- Covers the port through which a drive belt is fitted and checked in a robot's elbow.
- Datum: the motor shaft's axis on the housing's flat face, with +x pointing away from the forearm.
- The port is D-shaped: a half-round of 36 mm radius toward +x, carried on 72 mm wide to a straight edge at x = −23 with 10 mm corners.
- M4 threads at (35, ±30) and (−21, ±47).
- The flat face reaches 56 mm from the datum and ends at x = −29.
- A 1 mm rubber gasket, squeezed to 0.8 mm, lies between.
- No load but the gasket's pressure and knocks from workpieces.
- Spatter and splashes, IP54. Opened for belt service. Yearly need: 300.

A flat lid does the job, so it is laser-cut from S235 sheet and painted against rust. The steel also shrugs off spatter.

The outline is a half-round of 54 mm radius about the shaft, carried on at nearly full width to a straight edge at x = −28 with 6 mm corners. It stays on the milled face and overlaps the port by 18 mm round the arc. On the straight side the face ends 6 mm from the port, so the overlap is only 5 mm, the narrowest part of the seal.

The two screws on that side are also the furthest apart, at 94 mm. Squeezing the rubber by 0.2 mm takes about 1 MPa, or 5 N per mm along the 5 mm overlap; with a 40 mm wide strip of the sheet as the beam, that would bow a 2.5 mm lid by nearly 0.5 mm between them. The middle of the seal would then be almost loose, and splashes could get in. So I take 5 mm sheet: at twice the thickness the edge bows an eighth as much, 0.06 mm, and the rubber there is still squeezed by 0.14 mm. The lid needs M4 x 12 screws, which reach 6.2 mm into the threads; M4 x 10 would reach only 4.2 mm. Four 4.5 mm holes match the threads, and the cover comes off without disturbing the drive.

The part in build123d (millimetres):

```python
"""Belt cover."""

import math
from build123d import *

CLEAR = {3: 3.4, 4: 4.5, 5: 5.5, 6: 6.6, 8: 9, 10: 11, 16: 18}
BELT_COVER = [(0, 0, 54), (-22, 47, 6), (-22, -47, 6)]
BELT_COVER_T = 5  # keeps the straight edge from bowing off the rubber gasket between its screws
BELT_COVER_HOLES = [(35, 30), (-21, 47), (-21, -47), (35, -30)]  # from the motor's shaft
SLOT = 4
CUT = Mode.SUBTRACT


def polar(r, degrees, u=0, v=0):
    return u + r * math.cos(math.radians(degrees)), v + r * math.sin(math.radians(degrees))


def arcs(outline, inset=0):
    """Start, middle, end, centre and radius of each arc of an outline."""
    ways = []
    for (u, v, r), (p, q, s) in zip(outline, outline[1:] + outline[:1]):
        ways.append(math.degrees(math.atan2(q - v, p - u) - math.asin((s - r) / math.hypot(p - u, q - v))))
    out = []
    for (u, v, r), a, b in zip(outline, ways[-1:] + ways, ways):
        turn = (b - a) % 360 if r > 0 else -((a - b) % 360)
        out.append((*(polar(r - inset, a - 90 + turn * f, u, v) for f in (0, 0.5, 1)), (u, v), r - inset))
    return out


def rim(outline, plane=Plane.XY, inset=0):
    parts, edges = arcs(outline, inset), []
    for (start, middle, end, _, _), following in zip(parts, parts[1:] + parts[:1]):
        edges += [Edge.make_three_point_arc(start, middle, end), Edge.make_line(end, following[0])]
    return plane * Wire(edges)


def plate(outline, plane=Plane.XY, inset=0):
    return Face(rim(outline, plane, inset))


outline = BELT_COVER
thick = BELT_COVER_T
holes = [(CLEAR[4], BELT_COVER_HOLES)]
slots = ()

with BuildPart() as piece:
    with BuildSketch():
        add(plate(outline))
        for d, points in holes:
            with Locations(*points):
                Circle(d / 2, mode=CUT)
        for d, points in slots:
            with Locations(*points):
                SlotCenterToCenter(SLOT, d, mode=CUT)
    extrude(amount=thick)

result = piece.part
```
